- Front of a pump's gearbox; holds the output bearings and carries the pump head through the front panel.
- Datum: output axis, y up; z forward from the gearbox joint.
- Panel: z 11 to 13, M4 screws at (±23, 8), (0, -24), clearance holes of 12.3 for the head's supports.
- Head seats at z 15 on (±32.5, 26), (±32.5, -16); #8-32 screws enter 8 mm, pulling up to 480 N each.
- Two bearings, 26 × 8, from z 1 back to -15; 13 mm shaft passes forward.
- Gear case: 75 outside, 68 bore, centred 15 above the axis; M4 threads 41 from its centre at 60, 120, 240 and 300°.
- Gear force 57 N at z -22, about 180 N at stall; motor 2.2 kg behind.
- Grease inside, kept in by a 0.5 mm gasket at the joint; possible splashes outside, kept out by foam squeezed from 10 mm to 7 between cover and panel. 2,000 yearly.

Head and output shaft must line up, so one piece holds both. At this volume a die pays for the posts and bearing housing; the material is A380 with 4 mm walls and 2° draft on the posts.

Four 12 mm posts rise to z 15, 2 mm proud of the panel, so the head rests on the casting and not on the sheet. Their threads are 10.5 mm deep and blind, with 3.2 mm left behind them to hold the grease. Three shorter pads stop at z 11 against the panel.

The bearing seat is 26 mm across and 15.7 deep, ending at a shoulder. Two ears with M3 threads beside its mouth take washers that clamp the outer rings. In a seat as deep as two bearings of full width they wouldn't: each bearing may be up to 0.12 mm narrower, so the washers would land on the ears and leave the rings up to 0.24 mm loose. The mouth and ears are therefore faced 0.3 mm lower, at z -14.7. The seat may come out up to 0.1 mm shallower but no deeper, so the rings always stand proud, by 0.06 to 0.4 mm. A 3 mm spigot fits the case's 68 mm bore. Spigot and seat are cut in one set-up, because together they fix the 15 mm between the gears. Countersinks keep the case screws flush.

CAD program (FreeCAD, mm):

```python
"""Gear cover."""

import math
import FreeCAD as App
import Part
from FreeCAD import Vector

CHASSIS_T = 2
HEAD_GAP = 2
HALF_L = 29
HEAD_Y = -HEAD_GAP - HALF_L
BOSS_X = 32.5
BOSS_UP = 26
BOSS_DOWN = -16
BOSSES = [(-BOSS_X, BOSS_UP), (BOSS_X, BOSS_DOWN), (BOSS_X, BOSS_UP), (-BOSS_X, BOSS_DOWN)]
UNC_D = 4.17
BEARING_W = 8
SHAFT_END = 25.5
TANG_ROOT = 2 * HALF_L - SHAFT_END - 1  # from the joint of the head's two halves back to the root of the tang by which the output shaft turns its rotor
SLIP = 0.03
MODULE = 0.5
PINION_TEETH = 12
WHEEL_TEETH = 48
CENTRES = MODULE * (PINION_TEETH + WHEEL_TEETH) / 2
NOSE_Y = HEAD_Y + TANG_ROOT + 1
NOSE_L = 10.5
SEAT_D = 26
WHEEL_Y = NOSE_Y + NOSE_L + 2 * BEARING_W
JOINT_Y = 13
CAST_WALL = 4
CAST_DRAFT = 2
LID_SIZE, SPIGOT_D, SPIGOT_H, POST_D, PAD_D = (82, 92), 68, 3, 12, 10
PADS = [(23, 8), (-23, 8), (0, -24)]
POST_TOP, PAD_TOP, POST_TAP, PAD_TAP, TAP_ROOM = JOINT_Y + HEAD_GAP, JOINT_Y - CHASSIS_T, 10.5, 7.5, 1.3
RINGS_PROUD = 0.3  # more than the 0.24 mm by which two bearings may be narrower, so that the washers clamp their outer rings
SEAT_MOUTH, SEAT_FLOOR = JOINT_Y - WHEEL_Y + RINGS_PROUD, JOINT_Y - NOSE_Y - NOSE_L
EARS = [(-16.5, 0), (16.5, 0)]
EAR_D = 8
EAR_TAP = 6.5
LUG_R = 41
SINK_D = 9.2
LUGS = [(LUG_R * math.cos(math.radians(a)), LUG_R * math.sin(math.radians(a))) for a in (60, 120, 240, 300)]


def rod(d, z0, z1, at=((0, 0),)):
    """Cylinders along z."""
    return [Part.makeCylinder(d / 2, abs(z1 - z0), Vector(x, y, min(z0, z1))) for x, y in at]


def drafted(d, z0, z1, draft, at=((0, 0),)):
    """Cones along z, d across at z0 and narrowing toward z1."""
    r0, r1 = d / 2, d / 2 - abs(z1 - z0) * math.tan(math.radians(draft))
    low, high = (r0, r1) if z1 > z0 else (r1, r0)
    return [Part.makeCone(low, high, abs(z1 - z0), Vector(x, y, min(z0, z1))) for x, y in at]


def lid_outline(inset, z):
    """Rounded rectangle of the lid at height z, drawn in by inset."""
    r = 8
    x, y = LID_SIZE[0] / 2 - r, LID_SIZE[1] / 2 - r
    corners = [(x, y, 0), (-x, y, 90), (-x, -y, 180), (x, -y, 270)]
    arcs = [
        Part.makeCircle(r - inset, Vector(cx, CENTRES + cy, z), Vector(0, 0, 1), a, a + 90)
        for cx, cy, a in corners
    ]
    edges = []
    for arc, following in zip(arcs, arcs[1:] + arcs[:1]):
        edges += [arc, Part.makeLine(arc.Vertexes[-1].Point, following.Vertexes[0].Point)]
    return Part.Wire(edges)


def gear_cover_casting():
    """About the output axis; z = 0 is the joint face and +z the front. Four posts pass through the panel to carry the head."""
    inset = CAST_WALL * math.tan(math.radians(CAST_DRAFT))
    casting = Part.makeLoft([lid_outline(0, 0), lid_outline(inset, CAST_WALL)], True, True)
    posts = drafted(POST_D, CAST_WALL, POST_TOP, CAST_DRAFT, BOSSES)
    pads = drafted(PAD_D, CAST_WALL, PAD_TOP, CAST_DRAFT, PADS)
    casting = casting.fuse(posts + pads).removeSplitter()
    # full circles where the posts and pads meet the lid
    roots = [
        e for e in casting.Edges
        if isinstance(e.Curve, Part.Circle) and len(e.Vertexes) == 1 and abs(e.CenterOfMass.z - CAST_WALL) < 1e-4
    ]
    casting = casting.makeFillet(0.8, roots)
    casting = casting.fuse(rod(SPIGOT_D - SLIP, 0, -SPIGOT_H, [(0, CENTRES)])).removeSplitter()
    casting = casting.cut(drafted(SPIGOT_D - 6, -SPIGOT_H, 0, 5, [(0, CENTRES)]))
    seat = drafted(SEAT_D + 8, 0, SEAT_MOUTH, CAST_DRAFT)
    ears = drafted(EAR_D, 0, SEAT_MOUTH, CAST_DRAFT, EARS)
    casting = casting.fuse(seat + ears).removeSplitter()
    casting = casting.cut(drafted(SEAT_D - 0.6, SEAT_MOUTH, SEAT_FLOOR - 0.3, 1.5))
    casting = casting.cut(drafted(SEAT_D - 5, SEAT_FLOOR - 0.3, CAST_WALL, 4))
    return casting


cover = gear_cover_casting()
cover = cover.cut(rod(SEAT_D, SEAT_MOUTH, SEAT_FLOOR))
lugs = [(x, y + CENTRES) for x, y in LUGS]
cover = cover.cut(rod(4.5, CAST_WALL, 0, lugs))
cover = cover.cut(drafted(SINK_D, CAST_WALL, CAST_WALL - (SINK_D - 4.5) / 2, 45, lugs))
cover = cover.cut(rod(3, SEAT_MOUTH, SEAT_MOUTH + EAR_TAP, EARS))
cover = cover.cut(rod(2.5, SEAT_MOUTH, SEAT_MOUTH + EAR_TAP + TAP_ROOM, EARS))
for d, core, top, depth, centres in ((UNC_D, 3.4, POST_TOP, POST_TAP, BOSSES), (4, 3.3, PAD_TOP, PAD_TAP, PADS)):
    cover = cover.cut(rod(d, top, top - depth, centres))
    cover = cover.cut(rod(core, top, top - depth - TAP_ROOM, centres))

result = cover.removeSplitter()
Part.show(result)
```
